Wanted: the compression member that links a crank in a pallet fork's heel to a rocker near its tip. It pushes with up to 15 kN at the start of every lift.

The two pins that it works between are 797.9 mm apart when the fork is level. Each pin carries an eye whose end face is 50 mm from the pin's centre, tapped M12 x 1 to a depth of 25 mm. A locknut 10.8 mm high goes against each eye. The length must be adjustable by at least 3 mm at each end, in steps of half a turn, to set the fork level.

Between the eyes there is a clear passage 34 mm across. It must not buckle if the load sits unevenly, so keep a factor of three. Two a truck, so 600 a year; dust and floor dirt reach it.

Buckling sizes the middle and the threads size the ends. A plain 25 mm bar over 798 mm buckles at about 62 kN (Euler), four times the load; the thin ends lower that somewhat. A 20 mm bar would buckle at 26 kN, a factor of only 1.7.

The ends must be M12 x 1 to suit the eyes. Behind each thread a 3 mm relief is 10.4 in diameter, and there 15 kN gives 177 MPa at every lift. So the bar is 42CrMo4, bought quenched and tempered, then turned down and threaded.

The body is 668 mm long with 34 mm of stud at each end. Locknut and a 4 mm gap take 14.8 of that, and 19 mm goes into the eye. The gap is what allows shortening; lengthening by as much still leaves 15 mm of thread. Half a turn changes the length by 0.5 mm.

The part in CadQuery (millimetres):

```python
"""Push rod. Quenched and tempered bar. It pushes with 15 kN; it would buckle at 52."""

from math import cos, dist, radians, sin
import cadquery as cq

RELIEF = 3
LEAD_IN = 0.5
ARM_Z = 6
SHORT_ARM = 36
ROLLER_D = 80
CRANK_AT, ROCKER_AT = (55, 66), (855, ROLLER_D / 2 - ARM_Z)
CRANK_LEAN, ROCKER_LEAN = 24, 29  # of the short arms, toward the fork's heel end
CRANK_EYE = (-SHORT_ARM * sin(radians(CRANK_LEAN)), -SHORT_ARM * cos(radians(CRANK_LEAN)))
ROCKER_EYE = (-SHORT_ARM * sin(radians(ROCKER_LEAN)), SHORT_ARM * cos(radians(ROCKER_LEAN)))
ROD_FROM = (CRANK_AT[0] + CRANK_EYE[0], CRANK_AT[1] + CRANK_EYE[1])
ROD_TO = (ROCKER_AT[0] + ROCKER_EYE[0], ROCKER_AT[1] + ROCKER_EYE[1])
ROD_D = 25
ROD_THREAD = 12
ROD_PITCH = 1
ROD_STUD = 34
EYE_L = 50
ROD_NUT_H = 10.8
ROD_SPAN = dist(ROD_FROM, ROD_TO)
ROD_BODY = round(ROD_SPAN - 2 * (EYE_L + ROD_NUT_H + 4))

neck = ROD_THREAD - 1.6 * ROD_PITCH
rod = cq.Workplane("XY").cylinder(ROD_BODY, ROD_D / 2).edges("%CIRCLE").chamfer(LEAD_IN)
for end in (">Z", "<Z"):
    rod = (
        rod.faces(end).workplane().circle(neck / 2).extrude(RELIEF)
        .faces(end).workplane().circle(ROD_THREAD / 2).extrude(ROD_STUD - RELIEF)
        .faces(end).chamfer(LEAD_IN)
    )

result = rod
```
